A short single-acting cylinder moves one finger of a pneumatic gripper. Design its piston. Distances are from the cylinder's flat floor.

- The bore is 12 H8, anodised, and whole all round only up to 8.0 mm.
- Air at 6 bar, 7 at most, enters through a 2.5 mm hole in the centre of the floor.
- The stroke is 4.5 mm, starting with the piston resting on the floor.
- At rest, the finger's steel cam (3 mm radius, 7.8 mm wide) touches the piston 5.2 mm from the floor. It bears within 0.8 mm of the bore's axis, slides slightly, and takes up to 79 N.
- The finger's spring holds the piston down with about 5 N.
- The seal is a 9 × 12 × 2 nitrile U-cup that may drag 2 N. It must never leave the whole bore.
- 3,000 pistons a year, greased, at 5 to 60 °C.

The floor and the cam fix the length at 5.2 mm, so the question is where the seal goes. I set its groove close to the back, behind a land of only 0.8 mm. The groove is 2.2 mm wide, so at full stroke its front edge stands 0.8 + 2.2 + 4.5 = 7.5 mm from the floor, half a millimetre inside the whole bore. The remaining 2.2 mm is a land in front of the seal.

Resting flat, the piston would offer the air little more than the 2.5 mm inlet: 4.9 mm² at 6 bar is 3 N, against 7 N of spring and drag. A recess 8 mm across and 0.4 mm deep raises that to 30 N.

The face is plain and flat, so the cam can slide on it. Contact pressure peaks near 250 MPa, which 6061-T6 bears, and hard anodising resists the rubbing. The piston is turned from bar to 11.92 mm, which leaves running play once both parts are coated.

CAD program (build123d, mm):

```python
"""Piston. Back at z = 0, face up."""

from build123d import *

BORE_D = 12
BORE_FLOOR_R = 3.8  # the piston's inner stop
PIVOT_R = 10.7
CAM_R = 3  # the finger ends in a round, greased cam that bears on the piston over its whole width: 250 MPa at 7 bar
CAM_OFFSET = 1.3
PISTON_D = BORE_D - 0.08  # h8; 0.04 to 0.1 of play once piston and bore are anodised
PISTON_CHAMFER, BACK_CHAMFER = 0.3, 0.2
BACK_LAND = 0.8
GROOVE_D, GROOVE_W = 9, 2.2  # for the 9 x 12 x 2 U-cup
RECESS_D, RECESS_DEPTH = 8, 0.4  # lets air under the piston while it sits on its stop
PISTON_L = PIVOT_R + CAM_OFFSET - CAM_R - BORE_FLOOR_R  # its face touches the open finger's cam

r = PISTON_D / 2
with BuildPart() as piston:
    with BuildSketch(Plane.XZ):
        with BuildLine():
            Polyline(
                (0, PISTON_L),
                (0, RECESS_DEPTH),
                (RECESS_D / 2, RECESS_DEPTH),
                (RECESS_D / 2, 0),
                (r - BACK_CHAMFER, 0),
                (r, BACK_CHAMFER),
                (r, BACK_LAND),
                (GROOVE_D / 2, BACK_LAND),
                (GROOVE_D / 2, BACK_LAND + GROOVE_W),
                (r, BACK_LAND + GROOVE_W),
                (r, PISTON_L - PISTON_CHAMFER),
                (r - PISTON_CHAMFER, PISTON_L),
                close=True,
            )
        make_face()
    revolve(axis=Axis.Z)

result = piston.part
```
